This plate closes the greased gear of a 52 mm robot joint and carries the motor shaft's front bearing, at −20 to 80 °C and up to 24 N of thrust; 1,500 are needed a year. Measured rearward from the gear's fixed rim (bore 41.4 mm, 1.7 deep), the wave generator ends at −7.4 inside a 27.4 mm cup, a 17 × 23 × 3 seal starts at −6.8, the 15 × 24 × 5 bearing starts at −3, the motor housing (bore 43) begins at 2.2, the windings, 30.4 to 38.4 mm across, reach forward to 3.3, and the rotor, 27.4 mm across, and the stator core begin at 5.5. On a 47.5 mm circle eight M2.5 screws pass at 22.5° and every 45° on, and two M1.6 cap screws at 33.75° and 213.75° must hold the gear shut before the housing, with four lugs 5 wide and 0.9 high at 0°, 90°, 180° and 270°, goes on.

The bearing seat decides the material. From 20 to 80 °C an aluminium seat would outgrow the 24 mm bearing by 0.016 mm and let it loose, so I turn the plate from C45 and black it. The seat is 23.995 mm, with a snap ring groove behind it that leaves the bearing 0.05 mm of end play.

A 26.4 mm hub reaches into the cup, 0.5 mm clear all round and 0.4 mm short of the wave generator, and takes the seal. A 41.39 mm nose centres the plate in the gear's rim. Behind, a 42.98 mm pilot with an O-ring groove centres the housing.

A milled ring-shaped recess keeps 0.7 mm from the windings. The M1.6 heads sit in counterbores 1.7 mm deep, which leave 0.5 mm of steel under them. Four notches, 5.2 mm wide and 1 mm deep, take the lugs and line up the screw holes.

The model, in CadQuery:

```python
"""Front plate. z = 0 is its face on the gear's rim, and +z points rearward.

Names that end in _AT count from the joint's output face, 16 mm ahead of that.
"""

from math import cos, radians, sin
import cadquery as cq

BODY_D = 52
EDGE, LEAD_IN = 0.2, 0.3
PILOT_PLAY = 0.02
CLOSE_PLAY = 0.01  # on the diameter, where the nose sits in the gear's rim
LIGHT_PRESS = 0.005
M16, M2, M25 = 1.6, 2, 2.5
CLEAR = {M16: 1.8, M2: 2.2, M25: 2.7}


def ring_of(circle, count, first=0):
    """(x, y) of evenly spaced places on a circle."""
    turns = [radians(first + 360 * k / count) for k in range(count)]
    return [(circle / 2 * cos(t), circle / 2 * sin(t)) for t in turns]


SPLINE_CBORE_D, SPLINE_CBORE_DEPTH = 3.2, 1.7
FLEX_RIM_T = 1.2
FLEX_RIM_BORE = 41.4
RING_AT = 5
RING_W = 9.8
RING_CIRCLE, SCREW_TURN = 47.5, 22.5
RING_SCREWS = ring_of(RING_CIRCLE, 8, SCREW_TURN)
GEAR_SCREWS = ring_of(RING_CIRCLE, 2, 1.5 * SCREW_TURN)  # they close the gear before the housing goes on
FLEX_AT = RING_AT + RING_W
PLATE_AT, PLATE_RIM_T = FLEX_AT + FLEX_RIM_T, 2.2
PLATE_HUB_D, PLATE_HUB_L, PLATE_LIP_D, PLATE_NOSE_L, PLATE_PILOT_L = 26.4, 7, 22, 1.2, 3
WINDING_ROOM = (28.6, 39.8, 2.6)  # bore, outside and depth of the recess for the front end turns
LUGS = 4
NOTCH_W, NOTCH_DEPTH, NOTCH_REACH, NOTCH_R = 5.2, 1, 2.7, 1.5
SHAFT_SEAL, SHAFT_SEAL_AT = (17, 23, 3), 9.2
FRONT_BEARING, FRONT_BEARING_AT = (15, 24, 5), 13  # 6802
BORE_RING = (21.3, 24.8, 1.2)
RING_GROOVE_W = 1.3
BEARING_END_PLAY = 0.05  # after this travel the bore's snap ring takes the gear's rearward thrust
ORING_GROOVE_W = 1.3
ORING_GROOVE_DEPTH = 0.8
ORING_LAND = 0.8
STATOR_D = 43


def groove(d, floor, z, width):
    """The four corners of a groove that begins at z on the diameter d."""
    return [(d, z), (floor, z), (floor, z + width), (d, z + width)]


def oring_groove(d, z):
    return groove(d - PILOT_PLAY, d - 2 * ORING_GROOVE_DEPTH, z, ORING_GROOVE_W)


PLATE_END, PLATE_SEAT, PLATE_NOSE_D = PLATE_RIM_T + PLATE_PILOT_L, FRONT_BEARING_AT - PLATE_AT, FLEX_RIM_BORE - CLOSE_PLAY
PLATE_SEAT_D, PLATE_GROOVE = FRONT_BEARING[1] - LIGHT_PRESS, PLATE_SEAT + FRONT_BEARING[2] + BORE_RING[2] + BEARING_END_PLAY - RING_GROOVE_W
PLATE_OUT = [
    (PLATE_HUB_D, -PLATE_HUB_L, LEAD_IN), (PLATE_HUB_D, -PLATE_NOSE_L), (PLATE_NOSE_D, -PLATE_NOSE_L, EDGE),
    (PLATE_NOSE_D, 0), (BODY_D, 0), (BODY_D, PLATE_RIM_T), (STATOR_D - PILOT_PLAY, PLATE_RIM_T),
    *oring_groove(STATOR_D, PLATE_RIM_T + ORING_LAND), (STATOR_D - PILOT_PLAY, PLATE_END, LEAD_IN)]
SEAL_STOP = SHAFT_SEAL_AT + SHAFT_SEAL[2] - PLATE_AT
PLATE_HUB_END = PLATE_END - 0.6  # it stands back from the rotor
PLATE_IN = [
    (SHAFT_SEAL[1], -PLATE_HUB_L, LEAD_IN), (SHAFT_SEAL[1], SEAL_STOP), (PLATE_LIP_D, SEAL_STOP), (PLATE_LIP_D, PLATE_SEAT), (PLATE_SEAT_D, PLATE_SEAT),
    *groove(PLATE_SEAT_D, BORE_RING[1], PLATE_GROOVE, RING_GROOVE_W), (PLATE_SEAT_D, PLATE_HUB_END, LEAD_IN), (WINDING_ROOM[1], PLATE_HUB_END), (WINDING_ROOM[1], PLATE_END)]


def corners(outside, inside):
    """The (radius, z) corners round a turned piece's half section, with its chamfers cut."""
    loop = [*outside, *reversed(inside)]
    points = [cq.Vector(p[0] / 2, p[1]) for p in loop]
    result = []
    for k, (point, given) in enumerate(zip(points, loop)):
        beside = (points[k - 1], points[(k + 1) % len(loop)])
        result += [point + (p - point).normalized() * given[2] for p in beside] if len(given) > 2 else [point]
    return [(p.x, p.y) for p in result]


def from_rear(z):
    return cq.Workplane("XY", origin=(0, 0, z))


notches = (
    from_rear(PLATE_RIM_T)
    .polarArray(BODY_D / 2, 0, 360, LUGS)
    .rect(2 * NOTCH_REACH, NOTCH_W)
    .extrude(-NOTCH_DEPTH)
    .edges("|Z")
    .fillet(NOTCH_R)
)

plate = (
    cq.Workplane("XZ")
    .polyline(corners(PLATE_OUT, PLATE_IN))
    .close()
    .revolve(360, (0, 0, 0), (0, 1, 0))
    .copyWorkplane(from_rear(PLATE_END))
    .circle(WINDING_ROOM[1] / 2)
    .circle(WINDING_ROOM[0] / 2)
    .cutBlind(-WINDING_ROOM[2])
    .copyWorkplane(from_rear(PLATE_RIM_T))
    .pushPoints(RING_SCREWS)
    .hole(CLEAR[M25])
    .copyWorkplane(from_rear(PLATE_RIM_T))
    .pushPoints(GEAR_SCREWS)
    .cboreHole(CLEAR[M16], SPLINE_CBORE_D, SPLINE_CBORE_DEPTH)
    .cut(notches)
)

result = plate
```
